Carry an actuator's motor and covers on its rear block. Zero is the block's rear face, on the axis; y runs rearward, z up; mm.

- Block: 45 square, boss 33.96 x 10. Two conical dimples at y 5.7, above and at -x, for drawing you home. Dowel 3 at x -19.5, z 6, standing 3.5 out.
- Motor: face at y 22, pilot 22 x 2, four M3 threads on a 31 square.
- Coupling: 25 across, up to y 19; its clamp screw at x -9.5, y 15 is tightened from above.
- Covers: from y 11. Tray 43 wide inside, floor at z -21.3; hood roof at z 23.9 inside. One M3 screw a side at y 15, z -2.5.
- Machine surface: z -22.5.

Torque is 0.45 N m; the screw's bearings, in the block, keep its thrust off the motor. 1,500 a year.

Motor and screw must be in line, so the 34 mm register for the boss and the 22 mm one for the motor are bored from the front in one set-up, in 6061-T6. Between them a 27 mm bore clears the coupling by 1 mm a side.

The flange is 10.5 mm thick and ends 0.5 mm before the covers. Its underside at z -22.3 stays off the machine, and its top slopes up from 22.5 to 24.5 mm towards the hood.

Two M4 holes at y 6 lie 0.3 mm behind the dimples, so cone-point screws pull the plate against the block. The dowel takes the torque, about 22 N.

Behind the flange a boss, 42.4 mm wide, fits inside the covers. Only a 6 mm land on each side reaches 43 mm, where the side screws clamp the tray. Motor screws sit in 6 mm counterbores, clear of the block, and a 4 mm hole admits the key.

The part in build123d (millimetres):

```python
"""Motor plate. y = 0 is the face against the block. Behind the flange, a boss carries the motor and both covers."""

from math import atan2, cos, degrees, radians, sin, tan
from build123d import *

LOOSE = 0.3  # room round folded and moulded covers, a side
LEAD_IN = 0.5
EDGE = 0.3
CLEARANCE = {2.5: 2.7, 3: 3.4, 4: 4.5}
SINK_D = 6  # counterbore of an M3 cap screw
WIDTH = 45
BODY_L = 300
HALF = WIDTH / 2
BLOCK_L = 16
KEYHOLE_D, CLAMP_OFFSET, CLAMP_Y = 4, 9.5, 309
CHAMBER_D = 27
BOSS_D = 34
DOWEL_D, DOWEL_L, DOWEL_SUNK, DOWEL_X, DOWEL_Z = 3, 8, 4.5, -19.5, 6
DOWEL_PLAY = 0.1
DOWEL_ROOM = 1
COUPLING_L = 30
CLAMP_AT = 4
COUPLING_Y = CLAMP_Y - CLAMP_AT
REAR_CLAMP_Y = COUPLING_Y + COUPLING_L - CLAMP_AT
PLATE_Y = BODY_L + BLOCK_L
PLATE_T, PLATE_TOP, PLATE_BOTTOM, PLATE_CHAMFER = 10.5, 24.5, -22.3, 0.8
PLATE_SLOPE = degrees(atan2(PLATE_TOP - HALF, PLATE_T))
LOCK_AT, LOCK_M, SPOT_D, SPOT_Z = 6, 4, 6, 22.8
PLATE_L, PLATE_BOSS_CHAMFER, PLATE_BOSS_LEAD_IN, MOTOR_SINK = 22, 1, 0.8, 6
LOCK_WAYS = [(0, 0, 1), (-1, 0, 0)]  # above and on the far side, both in reach when it is bolted down
MOTOR_SQUARE, MOTOR_M, MOTOR_PILOT_D, MOTOR_PILOT_L = 31, 3, 22, 2  # NEMA 17 face
MOTOR_HOLES = [(sx * MOTOR_SQUARE / 2, sz * MOTOR_SQUARE / 2) for sz in (1, -1) for sx in (1, -1)]
BASE_T = 1
COVER_WALL = 1.8
COVER_FLAT = 25.7
PLATE_BOSS_W, PLATE_BOSS_BOTTOM, PLATE_BOSS_TOP = WIDTH - 2 * (BASE_T + LOOSE), PLATE_BOTTOM + BASE_T + LOOSE, COVER_FLAT - COVER_WALL - LOOSE
COVER_SCREW_Y, COVER_SCREW_Z, COVER_M = 331, -2.5, 3
PAD_L = 6  # of the lands on boss and cover that the side screws clamp, where the open ends of base and cover can spring
BASED = (Align.CENTER, Align.CENTER, Align.MIN)
REARWARD = (0, 1, 0)
FORWARD = (0, -1, 0)
UP = (0, 0, 1)
RIGHT = (1, 0, 0)


def across(y):
    """The plane across the centreline at y: x to the right, z up, its normal forward."""
    return Plane.XZ.offset(-y)


def shaft(d, y0, y1, x=0, z=0, mode=Mode.ADD):
    with Locations(across(y1) * Pos(x, z)):
        Cylinder(d / 2, y1 - y0, align=BASED, mode=mode)


def bore(d, y0, y1, x=0, z=0):
    shaft(d, y0, y1, x, z, Mode.SUBTRACT)


def drilled(at, along, d, depth, point=False):
    with Locations(Plane(at, z_dir=along)):
        Cylinder(d / 2, depth, align=BASED, mode=Mode.SUBTRACT)
        if point:
            with Locations((0, 0, depth)):
                Cone(d / 2, 0, d / 2 / tan(radians(70)), align=BASED, mode=Mode.SUBTRACT)


def rims(builder, *places):
    """The round edges about the centreline at these (diameter, y)."""
    circles = builder.edges().filter_by(GeomType.CIRCLE)
    return [e for d, y in places for e in circles if abs(e.radius - d / 2) < 1e-4 and (e.arc_center - Vector(0, y, 0)).length < 1e-4]


def plate_outline(width, top, bottom, corner):
    with BuildSketch(mode=Mode.PRIVATE) as outline:
        with Locations((0, bottom)):
            Rectangle(width, top - bottom, align=(Align.CENTER, Align.MIN))
        chamfer(outline.vertices(), corner)
    return outline.sketch


def boss_corners():
    """(x, z) round the motor plate's boss. Its sides are crowned, and meet the base only at the side screws"""
    x, land, c = PLATE_BOSS_W / 2, HALF - BASE_T, PLATE_BOSS_CHAMFER
    right = [(x - c, PLATE_BOSS_BOTTOM), (x, PLATE_BOSS_BOTTOM + c), (land, COVER_SCREW_Z - PAD_L / 2), (land, COVER_SCREW_Z + PAD_L / 2),
             (x, PLATE_BOSS_TOP - c), (x - c, PLATE_BOSS_TOP)]
    return right + [(-x, z) for x, z in reversed(right)]


with BuildPart() as plate:
    extrude(across(PLATE_T) * plate_outline(WIDTH, PLATE_TOP, PLATE_BOTTOM, PLATE_CHAMFER), PLATE_T, dir=FORWARD)
    split(bisect_by=Plane((0, 0, HALF), z_dir=(0, -sin(radians(PLATE_SLOPE)), cos(radians(PLATE_SLOPE)))), keep=Keep.BOTTOM)
    with BuildSketch(across(PLATE_L)):
        Polygon(*boss_corners(), align=None)
    extrude(amount=PLATE_L - PLATE_T)
    chamfer(plate.edges().group_by(Axis.Y)[-1], PLATE_BOSS_LEAD_IN)
    bore(BOSS_D, 0, PLATE_T)
    bore(CHAMBER_D, 0, PLATE_L - MOTOR_PILOT_L)
    bore(MOTOR_PILOT_D, 0, PLATE_L)
    chamfer(rims(plate, (BOSS_D, 0)), LEAD_IN)
    chamfer(rims(plate, (MOTOR_PILOT_D, PLATE_L)), EDGE)
    for x, z in MOTOR_HOLES:
        bore(CLEARANCE[MOTOR_M], 0, PLATE_L, x, z)
        bore(SINK_D, 0, MOTOR_SINK, x, z)
    drilled((DOWEL_X, 0, DOWEL_Z), REARWARD, DOWEL_D + DOWEL_PLAY, DOWEL_L - DOWEL_SUNK + DOWEL_ROOM, point=True)
    # two set screws, the upper one in a spot face that runs out on the slope
    with BuildSketch(Plane.XY.offset(SPOT_Z)):
        SlotCenterPoint((0, 0), (0, LOCK_AT), SPOT_D)
    extrude(amount=HALF, mode=Mode.SUBTRACT)
    for way in LOCK_WAYS:
        drilled((0, LOCK_AT, 0), way, LOCK_M, WIDTH)
    drilled((-WIDTH, COVER_SCREW_Y - PLATE_Y, COVER_SCREW_Z), RIGHT, COVER_M, 2 * WIDTH)
    # key hole of the rear clamp screw, under the cover
    drilled((-CLAMP_OFFSET, REAR_CLAMP_Y - PLATE_Y, 0), UP, KEYHOLE_D, WIDTH)

result = plate.part
```
